A robot's shoulder joint is set to zero by eye: a mark on the swinging arm is brought in line with a V-groove on the fixed ring below it. This part is the arm's mark.

- The arm has a milled pocket, 26.2 mm square and 2 mm deep, with 3.5 mm corner radii. Its centre is 140 mm from the joint's axis, and an M4 thread stands in its middle.
- The groove on the ring lies on the arm's centre line at zero, 113 mm from the axis. It runs parallel to the axis and ends 23 mm short of the arm's face.
- An M10 eyebolt stands on the ring in line with the groove, 43 mm in front of the arm's face. Its eye is 10 mm thick and reaches 46 mm above the ring. It serves only to lift the ring's casting without the arm.
- It should be readable to about a quarter of a degree.
- It carries no load. It must not stand out beyond the arm's face, apart from its screw. Water mist and release agent are about.
- 400 pieces a year.

The pocket does the locating, so a flat plate is enough. It is laser-cut from 2 mm sheet steel, which lies flush with the arm's face, and painted against the mist.

The plate is 26 mm square and has 0.1 mm of play on each side. Its corners are rounded by 4 mm, a little more than the pocket's 3.5, so it seats without touching them. One 4.5 mm hole in the middle takes the screw, and the pocket's walls keep the plate from turning.

The mark is a V-notch, 3 mm wide and 3 deep, in the middle of the edge that faces the axis and the groove. That edge lies 127 mm from the axis, where 0.5 mm is 0.23°. An eye that centres the notch to half a millimetre therefore reads the quarter of a degree, but only if it looks straight along the groove. Across the 23 mm between groove and arm, an eye 1° to one side shifts the mark by 0.4 mm, a further 0.18°. From half a metre away, that is 9 mm of the head.

The eyebolt hides both marks from straight ahead, so it must be unscrewed before the joint is set.

The part in FreeCAD (millimetres):

```python
"""Mark plate of J2, the shoulder joint. The origin is the middle of the pocket's floor; x points to the joint's axis and z out of the arm."""

import FreeCAD as App
import Part
from FreeCAD import Vector

CLEARANCE = {4: 4.5}

J2_MARK_HALF = 13
size, grip = 4, 2


def notched(u0, u1, half):
    """A mark plate, with its notch in the middle of the edge u1."""
    return [(u0, -half), (u1, -half), (u1, -1.5), (u1 - 3, 0), (u1, 1.5), (u1, half), (u0, half)]


J2_MARK_PLATE = notched(-J2_MARK_HALF, J2_MARK_HALF, J2_MARK_HALF)

points = [Vector(u, v, 0) for u, v in J2_MARK_PLATE]
piece = Part.Face(Part.makePolygon(points + points[:1])).extrude(Vector(0, 0, grip))

# The four upright edges at the outer corners
corners = [e for e in piece.Edges
           if abs(abs(e.CenterOfMass.x) - J2_MARK_HALF) < 1e-6
           and abs(abs(e.CenterOfMass.y) - J2_MARK_HALF) < 1e-6]
piece = piece.makeFillet(4, corners)

# Screw hole
piece = piece.cut(Part.makeCylinder(CLEARANCE[size] / 2, grip + 1, Vector(0, 0, -0.5)))

result = piece
Part.show(result)
```
